- Links a cabinet's frame to its hinged door and stops the door at 120° open.
- Datum: middle of the shut door's outer face. X away from the hinge, Y into the cabinet.
- Hinge axis: X -207, Y 17. Fixed pivot on the frame: X -87, Y 31, a shoulder screw with a shoulder 6 mm across and 6 long.
- The door carries a slot along Y 15. At 120° its end stops the sliding pin's centre at X -49.5.
- The sliding pin is the same kind of shoulder screw, thread M5 × 5, and is screwed into the stay. The slotted sheet is 1.5 mm thick and lies 1.6 mm from the stay's face.
- Pull at the stop: 340 N.
- Two per machine, 600 a year.

The length follows from the stop. Seen from the door, the frame's pivot has swung to X -279, Y 114 at 120°. From there to the pin at X -49.5, Y 15 is 250 mm, so that is the distance between the holes.

The stay is a flat bar of 304, 14 × 5 mm with round ends. At 5 mm it turns freely under a 6 mm shoulder and still gives the sliding pin's M5 thread its full length. The pivot eye is 6.5 mm for the 6 mm shoulder. That is the weakest place: (14 - 6.5) × 5 = 37.5 mm², or 9 MPa in plain pull. The slot pulls 1.6 + 0.75 + 2.5 = 4.85 mm off the bar's middle, so bending adds up to 340 × 4.85/(7.5 × 5²/6) = 53 MPa, still far below yield.

Outline and eye are laser cut, and the thread is drilled and tapped in a jig. Tumbling takes off the burrs that hands would meet, and passivating follows.

CAD program (CadQuery, mm):

```python
"""Stay. The origin is the middle of the pivot eye, on one face of the bar, not the brief's datum on the door; X runs along the bar to the tapped hole."""

import cadquery as cq

SHOULDER_SLOT = 6.5
STAY_L = 250
STAY_W = 14
STAY_T = 5
STAY_HOLE = 5  # tapped M5, right through

stay = (
    cq.Workplane("XY")
    .center(STAY_L / 2, 0)
    .slot2D(STAY_L + STAY_W, STAY_W)
    .extrude(STAY_T)
)
stay = (
    stay.cut(cq.Workplane("XY").circle(SHOULDER_SLOT / 2).extrude(STAY_T))
    .cut(cq.Workplane("XY").center(STAY_L, 0).circle(STAY_HOLE / 2).extrude(STAY_T))
)

result = stay
```
